A camera mast stands against the outside of a robot's hull and must unbolt from it. Design the piece between the mast and the hull side.

Measure from the lower end of the mast, on its centreline:

- The mast is a steel tube, 31.75 mm outside, standing upright. It will be welded to your part.
- The hull offers two M8 threads in a backed wall, both 31 mm forward, at heights of 16 and 56 mm.
- The hull side ends 23 mm to the rear. An earthing nut sits 26 mm forward and 90 mm up.

About 3 kg of camera, plate and antenna ride 430 mm above the screws. A 2 g jolt makes that 25 N m. It stands in the weather and gets hosed. Thirty a year.

The tube can lie flat against a plate, so the foot is just that: 9.53 mm S235, 64 × 72 mm, with 6 mm corners. It is laser-cut, welded along the tube and painted with it.

The plate reaches 44 mm forward of the tube and 20 mm back, which keeps it inside the hull's edge. At 72 mm tall it ends below the earthing nut and gives the tube a long weld on each side.

Two 9 mm holes match the hull's threads. At 31 mm from the centreline, a 13 mm screw head clears the tube by 8.6 mm, enough for a key.

For 25 N m in the plate's plane, the screws, 40 mm apart, see about 630 N each, and clamping friction holds that easily. The thickness serves stiffness: the tube stands off to one side of the screws, and a thin plate would let the camera sway.

The model, in build123d:

```python
"""Mast foot, in side view: x to the rear, y up, z toward the hull. The mast's lower end, from which the brief measures, is at x = 482, y = 300."""

from functools import cache
from build123d import *

PLATE_T = 9.53
CLEAR = {3: 3.4, 4: 4.5, 5: 5.5, 6: 6.6, 8: 9, 10: 11, 12: 13.5, 16: 18}
MAST_FOOT_Z = 300
MAST_FOOT, MAST_SCREWS = (438, 502, 72), [(451, 316), (451, 356)]
DOWN = (Align.CENTER, Align.CENTER, Align.MAX)


def outline(*corners, treat=fillet):
    """A face through corners (u, v), or (u, v, size) where the corner is rounded or chamfered."""
    with BuildSketch() as sketch:
        Polygon(*[c[:2] for c in corners], align=None)
        for corner in corners:
            if len(corner) == 3:
                treat(sketch.vertices().sort_by_distance(corner[:2])[0], corner[2])
    return sketch.sketch


def drill(places, d, depth):
    """Holes down from places whose z points out of the work."""
    with Locations(*places):
        Cylinder(d / 2, depth, align=DOWN, mode=Mode.SUBTRACT)


def pierce(plane, points, d, t):
    drill([plane.location * Pos(*p, t) for p in points], d, t)


def panel(plane, t, *corners):
    extrude(plane * outline(*corners), amount=t, dir=plane.z_dir)


@cache
def make_mast_foot():
    front, back, tall = MAST_FOOT
    with BuildPart() as foot:
        panel(Plane.XY, PLATE_T, (front, MAST_FOOT_Z, 6), (back, MAST_FOOT_Z, 6), (back, MAST_FOOT_Z + tall, 6), (front, MAST_FOOT_Z + tall, 6))
        pierce(Plane.XY, MAST_SCREWS, CLEAR[8], PLATE_T)
    return foot.part


result = make_mast_foot()
```
